- Holds the pointed end of an egg in a plotter and turns freely with it.
- Datum: the face of a 685 ball bearing (5 x 11 x 5 mm) that looks away from the egg; distances run toward the egg.
- The bearing fills 0 to 5. An M5 thin nut, 8 mm across flats, lies from 5 to 7.5, and its threaded rod ends at 9.1. A second M5 nut, as wide, lies behind 0. Rod and nuts stand still.
- The egg's pole is at 15.8 and may be sharper than the nominal half ellipsoid, 22.5 mm in radius and 29.5 long.
- The shell rests on a silicone O-ring, 12 x 2.5 mm, with its middle at 16.2.
- Thrust: 8 N from the egg.
- Keep within 30 mm across, and leave the shell free beyond 21.
- Rigid filament only.
- Make 100 a year.

The egg pushes the cup onto the bearing, so the seat ends in a shoulder that takes the 8 N; the press fit only keeps the cup on. The seat is reamed to 10.95 mm for the 11 mm bearing. The neck is 14 mm across, which leaves a wall of 1.5 mm.

Behind the shoulder, a room of 9.7 mm lets the cup turn round the standing nut, which measures 9.2 mm over its corners. It ends 1.2 mm past the rod. A floor of about 3 mm shuts it off from the egg, and a shallow dimple in that floor leaves space for a sharper point.

The O-ring snaps behind a 0.35 mm lip and gives the soft contact that a rigid print lacks. The mouth flares to 24 mm.

The cup is printed solid in PETG on its neck, with a support under the shoulder. The reamer stops short of it.

The model, in FreeCAD:

```python
"""Tail cup. The origin is in the neck's end face, 1.2 mm behind the brief's datum, and Z runs toward the egg."""

from math import radians, tan
import FreeCAD as App
import Part
from FreeCAD import Vector

LEAD_IN = 0.5
TAIL_BEARING = (5, 6.9, 7.3, 11, 5)  # 685
EGG_X = 2
EGG_R = 22.5
EGG_POINT = 29.5
CUP_D, CUP_NECK_D, CUP_LIP = 24, 14, 1.5
SEAT_RING_D, SEAT_CORD, SEAT_LIP = 12, 2.5, 0.35  # the printer takes no soft filament, so the cups are rigid and the egg lies on an O-ring in each
SEAT_RING_Z, CUP_GAP = 0.4, 0.6  # the ring's middle beyond the egg's pole, and the air between cup and shell
TAIL_CUP_X, TAIL_CUP_L, TAIL_NECK_L = 48.5, 20, 7.5
TAIL_POLE = TAIL_CUP_X - EGG_X - EGG_POINT
BEARING_SEAT_D, BEARING_SINK = 10.95, 1.2
NUT_ROOM_D, NUT_ROOM_END, DIMPLE_D, DIMPLE_DEPTH = 9.7, 11.5, 10, 1.5


def polygon(profile):
    """A face in the XZ plane, from points (radius, z)."""
    points = [Vector(r, 0, z) for r, z in profile]
    return Part.Face(Part.makePolygon(points + points[:1]))


def turned(profile):
    """A solid of revolution about Z, from points (radius, z)."""
    return polygon(profile).revolve(Vector(0, 0, 0), Vector(0, 0, 1), 360)


def bore(mouth, into, d, depth, through=False):
    """The cutter for a hole with a lead-in at its mouth, and at its far end too if it runs through."""
    r = d / 2
    far = [(r, depth - LEAD_IN), (r + LEAD_IN, depth)] if through else [(r, depth)]
    cutter = turned([(0, 0), (r + LEAD_IN, 0), (r, LEAD_IN), *far, (0, depth)])
    cutter.Placement = App.Placement(Vector(*mouth), App.Rotation(Vector(0, 0, 1), Vector(*into)))
    return cutter


def make_cup(length, neck, pole, egg_half):
    """A cup on Z, neck down, whose hollow follows an egg with its pole at that height. The O-ring snaps in behind a lip."""
    ring, ring_z = SEAT_RING_D / 2 + SEAT_CORD, pole + SEAT_RING_Z
    floor, lip = ring_z - SEAT_CORD / 2, ring_z + SEAT_CORD / 2 * tan(radians(45 / 2))
    body = polygon([(0, 0), (CUP_NECK_D / 2, 0), (CUP_NECK_D / 2, neck), (CUP_D / 2, length - CUP_LIP), (CUP_D / 2, length), (0, length)])
    egg_z = pole - CUP_GAP + egg_half
    ellipse = Part.Ellipse(Vector(0, 0, egg_z + egg_half), Vector(EGG_R, 0, egg_z), Vector(0, 0, egg_z))
    egg = Part.Face(Part.Wire(ellipse.toShape()))
    seat = polygon([(0, floor), (ring, floor), (ring, lip), (ring - SEAT_LIP, lip + SEAT_LIP), (ring - SEAT_LIP, length), (0, length)])
    section = body.cut(egg).cut(seat).Faces[0]
    return section.revolve(Vector(0, 0, 0), Vector(0, 0, 1), 360)


cup = make_cup(TAIL_CUP_L, TAIL_NECK_L, TAIL_POLE, EGG_POINT)
# A 685 bearing is pressed in up to a shoulder; a floor shuts the room for the rod's end and its nut off from the egg
cup = cup.cut(bore((0, 0, 0), (0, 0, 1), BEARING_SEAT_D, BEARING_SINK + TAIL_BEARING[4]))
cup = cup.cut(Part.makeCylinder(NUT_ROOM_D / 2, NUT_ROOM_END))
dimple_z = TAIL_POLE + SEAT_RING_Z - SEAT_CORD / 2 - DIMPLE_DEPTH
cup = cup.cut(Part.makeCylinder(DIMPLE_D / 2, DIMPLE_DEPTH, Vector(0, 0, dimple_z)))  # room for a more pointed egg

result = cup
Part.show(result)
```
